A desk telescope and its compass turn on this round base. Depths are measured down from its top face.

- The compass box has a 62 mm disc whose underside runs 1.5 mm down, on a slip ring 62.4 mm across and 0.5 mm thick. Its 9.95 mm spigot passes right through the base.
- The box's 71 mm flange runs 0.3 mm above the top face. A mark on its edge must read direction to 2 degrees.
- A 16 mm spring washer round the spigot bears on the underside, 10 mm down, with 16 N. A knock can tilt the spigot in its hole with 3.7 N m.
- Three M6 levelling screws stand at 52 mm radius, 120 degrees apart. Fingers must reach their 20 mm wheels, under the base, from the side.
- Its weight steadies the telescope, but may be 0.75 kg at most.
- Handled and on show indoors; 1,000 a year.

The base must be heavy enough to steady the telescope, yet stay under 0.75 kg. It is sand cast in brass CC754S, then turned on both sides, tapped and graduated.

A diameter of 117 mm lets the wheels stand 3.5 mm proud of the rim. Left solid underneath, the base would weigh about 0.84 kg, so the underside is hollowed 4 mm deep between a 20 mm hub and 86 mm. That brings it to 0.66 kg. The hollow stays as cast, with sloping sides and rounded corners.

The top has a recess 63 mm wide and 2 mm deep for the slip ring and disc. At least 4 mm of metal remains beneath it. The hub keeps 7.5 mm of bore below its chamfer to hold the spigot upright; a knock presses each end of that with 3,700/7.5 = 490 N.

The spigot runs in a 10 mm bore, with 0.05 mm of play. Lines every 2 degrees start at 36.2 mm radius, 0.7 mm outside the flange. One 10 mm line marks zero.

The model, in CadQuery:

```python
"""Base. z = 0 is its underside, and z points up; the top face, from which depths are given, is at z = 10."""

import math
import cadquery as cq

DRAFT = 1.5  # sand castings
CUT_DEEP = 0.2  # V-cut graduations
BASE_D = 117
BASE_T = 10
DEGREE_R, DEGREE_TICKS, DEGREE_STEP, RING_R = 36.2, (3.2, 5), 2, 47.5
ZERO_ANGLE, ZERO_L = 90, 10  # the long line that the circle is counted from
RECESS_D, RECESS_DEEP, SPIGOT_D = 63, 2, 10  # seat of the compass box
HOLLOW_D, HOLLOW_DEEP, HUB_D = 86, 4, 20  # underside
FOOT_R = 52
FOOT_ANGLES = (60, 180, 300)
FOOT_M = 6
FOOT_SINK_D, FOOT_SINK = 10, 0.5


def turned(*corners):
    """A half section of (diameter, z), revolved about z."""
    return (
        cq.Workplane("XZ")
        .polyline([(d / 2, z) for d, z in corners])
        .close()
        .revolve(360, (0, 0, 0), (0, 1, 0))
    )


def v_cut(start, length):
    """A graduation along x, cut down from z = 0."""
    return (
        cq.Workplane("YZ")
        .workplane(offset=start)
        .polyline([(0, -CUT_DEEP), (2 * CUT_DEEP, CUT_DEEP), (-2 * CUT_DEEP, CUT_DEEP)])
        .close()
        .extrude(length)
    )


def make_base_hollow():
    """The room under the base, which stays as cast."""
    slope = 2 * math.tan(math.radians(4 * DRAFT))
    return (
        turned((HUB_D, 0), (HOLLOW_D, 0),
               (HOLLOW_D - slope * HOLLOW_DEEP, HOLLOW_DEEP), (HUB_D + slope * HOLLOW_DEEP, HOLLOW_DEEP))
        .edges(">Z")
        .fillet(3)
    )


def make_base_blank():
    """The base before it is drilled and engraved."""
    return (
        turned((SPIGOT_D, 0), (BASE_D, 0), (BASE_D, BASE_T), (RECESS_D, BASE_T),
               (RECESS_D, BASE_T - RECESS_DEEP), (SPIGOT_D, BASE_T - RECESS_DEEP))
        .edges(cq.selectors.RadiusNthSelector(-1))
        .chamfer(0.5)
        .edges(cq.selectors.RadiusNthSelector(0))
        .edges(">Z")
        .chamfer(0.5)
        .cut(make_base_hollow())
    )


ticks = [
    v_cut(DEGREE_R, ZERO_L if a == ZERO_ANGLE else DEGREE_TICKS[a % 10 == 0])
    .rotate((0, 0, 0), (0, 0, 1), a)
    .val()
    for a in range(0, 360, DEGREE_STEP)
]
ring = turned((2 * RING_R, -CUT_DEEP), (2 * (RING_R + CUT_DEEP), 0), (2 * (RING_R - CUT_DEEP), 0))

result = (
    make_base_blank()
    .faces(">Z")
    .workplane(origin=(0, 0, BASE_T))
    .polarArray(FOOT_R, FOOT_ANGLES[0], 360, len(FOOT_ANGLES))
    .cboreHole(FOOT_M, FOOT_SINK_D, FOOT_SINK)
    .cut(cq.Workplane("XY").newObject(ticks).translate((0, 0, BASE_T)))
    .cut(ring.translate((0, 0, BASE_T)))
)
```
